The thumb rests on this cap hundreds of times a day: it presses a pipette's plunger with up to 25 N, and 50 N in misuse. The fingers also turn it to set the volume, with an estimated 28 N mm, and it must not slip round on the button.

The button under it is a rigid plastic head of Ø17.8 with a flat top. From that face rises a boss, Ø15 at its foot and 3.8 mm high, narrowing by 1° a side. Eight flutes of 0.7 mm radius are cut into the boss, evenly spaced, with their centres on its edge. A steel cross pin lies in the button and needs no access once the cap is on.

The cap is fitted by hand at the end of assembly, without adhesive. It is wiped with 70% ethanol and stays on while the pipette is steamed at 121 °C for 20 minutes. Yearly need: 50,000.

Silicone is soft under the thumb, stands the steam and ethanol, and can be stretched over the boss. The pocket is 14.4 mm across for a 15 mm boss. That stretch of 4% holds the cap without glue.

The pocket has the boss's own outline, so eight ribs lie in the eight flutes. Turning with 28 N mm puts 28 / 7.5 = 3.7 N on them together, about 0.5 N each, and the cap doesn't depend on friction to turn the button.

Outside it is 18 mm across and covers the 17.8 mm head. It is 5.5 mm high, with 1.7 mm of rubber over the middle of the boss; 50 N spread over the boss is only 50 / 167 = 0.3 MPa. The top is domed by 0.7 mm and its edge rounded to 2.2 mm, so no corner meets the thumb.

It is compression-moulded, parted at the lower edge.

The model, in CadQuery:

```python
"""Cap."""

import math
import cadquery as cq

CAP_D = 18
CAP_H = 5.5
BOSS_D = 15
BOSS_H = 3.8

CROWN_DROP = 0.7
CROWN_R = ((CAP_D / 2) ** 2 + CROWN_DROP**2) / (2 * CROWN_DROP)


def splined(diameter):
    return (
        cq.Sketch()
        .circle(diameter / 2)
        .parray(diameter / 2, 0, 360, 8)
        .circle(0.7, mode="s")
        .reset()
    )


# point on the crown, halfway out to the rim
crown_mid = (CAP_D / 4, CAP_H - CROWN_R + math.sqrt(CROWN_R**2 - (CAP_D / 4) ** 2))

cap = (
    cq.Workplane("XZ")
    .moveTo(0, CAP_H)
    .threePointArc(crown_mid, (CAP_D / 2, CAP_H - CROWN_DROP))
    .lineTo(CAP_D / 2, 0)
    .lineTo(0, 0)
    .close()
    .revolve(360, (0, 0, 0), (0, 1, 0))
)

# the rim circle is centred on the axis at the foot of the crown
rim = cq.selectors.NearestToPointSelector((0, 0, CAP_H - CROWN_DROP))
cap = cap.edges(rim).fillet(2.2)

# stretched 4% over the button
socket = cq.Workplane("XY").placeSketch(splined(BOSS_D - 0.6)).extrude(BOSS_H, taper=1)

result = cap.cut(socket)
```
